On top of a cleaning robot's mast, this part roofs a small housing where the cables of lidar and aerial come together. It is welded to a flat cap, 330 mm wide and 75 deep, over a hand opening of 180 × 44 mm. Flat plates, 67 mm apart, close it at front and rear and follow its outline. The front plate carries a lidar shelf 220 mm wide, whose top is 32 mm above the cap, so it must be wider than that. An aerial of 60 g sits in the middle of the roof, with a cable below its centre and M4 screws 25 mm to either side. Roof and aerial together, the aerial being 47 mm high, may rise 290 mm above the cap. 100 are wanted each year.

Roof and both sides can be one strip bent into an arch, with the end plates to stiffen it. The strip is 1.5 mm DC01, 67 mm wide, laser cut and powder coated after welding.

It is 260 mm wide, which leaves the front plate 20 mm beyond the shelf on each side and covers the hand opening. At 85 mm high it gives room for a hand and the plugs, and with the aerial it rises only 132 mm.

The upper corners are rolled to an outside radius of 18 mm, since this is the highest edge that people reach for. The roof has a 12 mm hole for the aerial's cable and two 6 mm holes for M4 rivet nuts, as 1.5 mm is too thin to tap. Square rims on the cable hole could chafe the cable, which has no grommet there: both are broken by 0.3 mm, like the strip's edges, before coating. The aerial's weight is trivial, so handling and welding set the thickness.

The model, in build123d:

```python
"""Crown hood."""

from collections import Counter
from build123d import *

EDGE_BREAK = 0.3
RIVET_HOLE = {4: 6, 5: 7, 6: 9}
LEAD_HOLE = 10  # round holes from this size up pass a cable, and have their rims broken
COLUMN_T = 1.5
MAST_FRONT = 595
CROWN_REAR, CROWN_Y, CROWN_H, CROWN_R, AERIAL_SCREW_Y = 665, 130, 85, 18, 25
SIDES = (-1, 1)


def folded(plane, corners, t, r):
    """Section of a sheet t thick that lies to the left of the path through corners; r: the inside radius, or one for each bend."""
    path = [Vector(p) for p in corners]
    ways = [(b - a).normalized() for a, b in zip(path, path[1:])]
    left = [Vector(-w.Y, w.X) for w in ways]
    back = [path[0] + left[0] * t, *(p + (a + b) * (t / (1 + a.dot(b))) for p, a, b in zip(path[1:], left, left[1:])), path[-1] + left[-1] * t]
    bends = list(zip(r if isinstance(r, list) else [r] * len(ways), (a.cross(b).Z > 0 for a, b in zip(ways, ways[1:]))))
    with BuildSketch(plane) as section:
        with BuildLine():
            FilletPolyline(*path, radius=[inside + t * outer for inside, outer in bends])
            FilletPolyline(*back, radius=[inside + t * (not outer) for inside, outer in bends])
            Line(path[0], back[0])
            Line(path[-1], back[-1])
        make_face()
    return section.sketch


def holes(plane, spots, d, reach=10):
    """Round holes in the piece being built, reach to each side of plane."""
    with BuildSketch(plane) as circles:
        with Locations(*spots):
            Circle(d / 2)
    extrude(circles.sketch, amount=reach, both=True, mode=Mode.SUBTRACT)


def is_cut(face, t):
    """A cut face is no wider than its sheet is thick."""
    return 2 * face.area < t * sum(edge.length for edge in face.edges())


def break_edges(piece, t, size):
    """Chamfers both rims of each cut in the sheet piece being built; the smaller holes, for rivet nuts, stay square. With size 0 it is left as cut."""
    if size:
        uses = Counter(edge for face in piece.faces() if not is_cut(face, t) for edge in face.edges())
        chamfer([edge for edge, count in uses.items() if count == 1 and not (edge.is_closed and 2 * edge.radius < LEAD_HOLE)], size)


edge_break = EDGE_BREAK

with BuildPart() as hood:
    extrude(folded(Plane.YZ, [(CROWN_Y, 0), (CROWN_Y, CROWN_H), (-CROWN_Y, CROWN_H), (-CROWN_Y, 0)], COLUMN_T, CROWN_R - COLUMN_T), amount=(CROWN_REAR - MAST_FRONT) / 2 - COLUMN_T, both=True)
    top = Plane.XY.offset(CROWN_H)
    holes(top, [(0, 0)], 12)
    holes(top, [(0, s * AERIAL_SCREW_Y) for s in SIDES], RIVET_HOLE[4])
    break_edges(hood, COLUMN_T, edge_break)

result = hood.part
```
